Background: a litter-collecting boat steers and brakes with two ducted electric thrusters that turn opposite ways. This propeller is for the port one. Seen from astern, it turns counter-clockwise to drive ahead.

Positions are from the aft face of the motor's bell:

- The bell is 35 mm across and reaches 23 mm forward. A fixed hub 40 mm across starts at 24 mm.
- Two M3 threads in its aft face lie 10 mm either side of the axis. Two 4 mm holes, on the line square to them, flush the motor with water and must stay open.
- The shaft's end and a 7 mm clip stand 2.4 mm out of that face.
- A fixed tail cone, 40 mm across, starts 5 mm behind it.
- The duct's bore is 78 mm.
- 0.5 N m at 3,500 rpm, for about 51 N ahead; strong thrust astern too.
- Sea water with grit. 60 a year.

Twisted blades on a thin cup suit powder printing: no mould, and the opposite hand costs only another file. PA12 does not corrode.

The hub is a cup, 40 mm outside to match the fixed hubs, with a 35.3 mm bore that slips over the bell. Its 3 mm end wall takes two M3 screws, so torque passes straight from bell to blades. An 8 mm hole clears the shaft's clip, and two 4 mm holes continue the flushing holes.

Three left-handed blades of 90 mm pitch reach a radius of 38 mm, 1 mm short of the duct. Their sections are plain ovals, the same in both directions, because the boat brakes with them.

At the hub a blade is about 24 mm wide and 2.9 mm thick. A third of the thrust, acting some 10 mm out, bends it to about 9 MPa, which PA12 bears easily. Towards the tip it thins to under 2 mm.

CAD program (CadQuery, mm):

```python
"""Left propeller. A cup that slips over the magnet bell, with three blades of constant pitch.

z runs forward along the shaft from the aft end of the fixed hub; the bell's aft face is at z = -24.
"""

import math
import cadquery as cq

HUB_R = 20
CAN_D = 35
CAN_Z = (-22, -1)
ROTOR_Z = (-24, -20)
ROTOR_SCREW_R = 10
FLUSH_D = 4
E_CLIP = (3.2, 7, 0.6)
PROP_R, PROP_PITCH, PROP_Z, PROP_END, BLADES = 38, 90, -17, 3, 3
BLADE_ROWS = [(15, 21, 3.2), (28, 30, 2.4), (40, 27, 1.6)]  # radius, chord, thickness


def foil(radius, z, chord, thickness, pitch=90):
    """An oval section square to the x axis, its chord at that angle to the plane of rotation."""
    section = cq.Workplane("YZ", origin=(radius, 0, z)).ellipse(chord / 2, thickness / 2, rotation_angle=pitch)
    return section.val()


sections = [foil(r, PROP_Z, chord, thickness, -math.degrees(math.atan(PROP_PITCH / (2 * math.pi * r)))) for r, chord, thickness in BLADE_ROWS]
blade = cq.Workplane(obj=cq.Solid.makeLoft(sections)).intersect(
    cq.Workplane("XY").cylinder(4 * PROP_R, PROP_R).rotate((0, 0, 0), (0, 0, 1), 180)
)

prop = (
    cq.Workplane("XY", origin=(0, 0, CAN_Z[1]))
    .circle(HUB_R)
    .extrude(-(CAN_Z[1] - ROTOR_Z[0] + PROP_END))
)
for i in range(BLADES):
    prop = prop.union(blade.rotate((0, 0, 0), (0, 0, 1), 30 + i * 360 / BLADES))

bore = cq.Workplane("XY", origin=(0, 0, ROTOR_Z[0])).circle(CAN_D / 2 + 0.15).extrude(PROP_R)
prop = (
    prop.cut(bore)
    .pushPoints([(-ROTOR_SCREW_R, 0), (ROTOR_SCREW_R, 0)])
    .hole(2 * 1.7)
    .pushPoints([(0, -ROTOR_SCREW_R), (0, ROTOR_SCREW_R)])  # water flushes the motor through these
    .hole(FLUSH_D)
    .pushPoints([(0, 0)])
    .hole(E_CLIP[1] + 2 * 0.5)
)

result = prop
```
